A push-pull link in a robot arm swings in a fork at each end, and this part is the pivot, loaded with up to 49 kN across its axis when the drive peaks at the link's shortest lever. Measured from the link's middle plane, the fork's ears lie from 30 to 65 mm on both sides, the near one bored Ø40 and the far one Ø30; two 30206 taper roller bearings (bore 30) lie between them, one from 3 to 20.25 mm on each side, a loose spacer fills the far side up to the ear, and a Ø40 shaft seal sits at 21 to 28 mm on the near side. The part must also preload the bearings, through a shim of 0.3 to 0.8 mm on the near ear, which has four M6 threads 14 mm deep on Ø66; a Ø94 pocket 18 mm deep is free outside that ear, nothing may pass the far ear's outer face, and 40 are made yearly.

Half the load goes to each ear. Taken at the ear's middle, that is 24.5 kN × 36 mm = 880 N·m, or about 330 MPa in the Ø30 section. That calls for 42CrMo4 rather than plain steel.

The pin is turned in one piece with two diameters. Ø29.98 carries both cones and enters the far ear. Ø39.96 fills the near ear and gives the seal its running surface. The step between them, at 20.25 mm, pushes on the near cone, so tightening the flange squeezes both bearings against the spacer and the far ear. The shim under the flange sets how far.

The Ø90 flange is 9.5 mm thick, with four holes for M6 on Ø66. With screw heads it stands 16 mm proud, inside the pocket. The far end stops 1 mm short of the ear's face.

CAD program (CadQuery, mm):

```python
"""Link pin."""

import cadquery as cq

CLEAR = {3: 3.4, 4: 4.5, 5: 5.5, 6: 6.6, 8: 9, 10: 11, 12: 13.5, 16: 17.5, 20: 22}
EDGE = 0.5
SLIP = 0.04
SHIM = 0.5  # shims are picked at assembly from 0.3 to 0.8, and drawn at 0.5
B30206 = (30, 62, 17.25, 16, 14)
LINK_SEAL = (40, 62, 7)
LINK_LAND = 3
EAR_OUT = 65
LINK_PIN = (-EAR_OUT + 1, (30 - SLIP / 2, LINK_LAND + B30206[2]), (LINK_SEAL[0] - SLIP, EAR_OUT + SHIM), (90, EAR_OUT + 10))

bottom, (journal_d, shoulder), (seal_d, flange_bottom), (flange_d, top) = LINK_PIN

journal = (
    cq.Workplane("XY", origin=(0, 0, bottom))
    .circle(journal_d / 2)
    .extrude(shoulder - bottom)
    .faces("<Z")
    .edges()
    .chamfer(EDGE)
)

seal_land = (
    cq.Workplane("XY", origin=(0, 0, shoulder))
    .circle(seal_d / 2)
    .extrude(flange_bottom - shoulder)
    .faces("<Z")
    .edges()
    .chamfer(EDGE)
)

flange = (
    cq.Workplane("XY", origin=(0, 0, flange_bottom))
    .circle(flange_d / 2)
    .extrude(top - flange_bottom)
    .edges("%CIRCLE")
    .chamfer(EDGE)
    .faces(">Z")
    .workplane()
    .polarArray(66 / 2, 0, 360, 4)
    .hole(CLEAR[6])
)

result = journal.union(seal_land).union(flange)
```
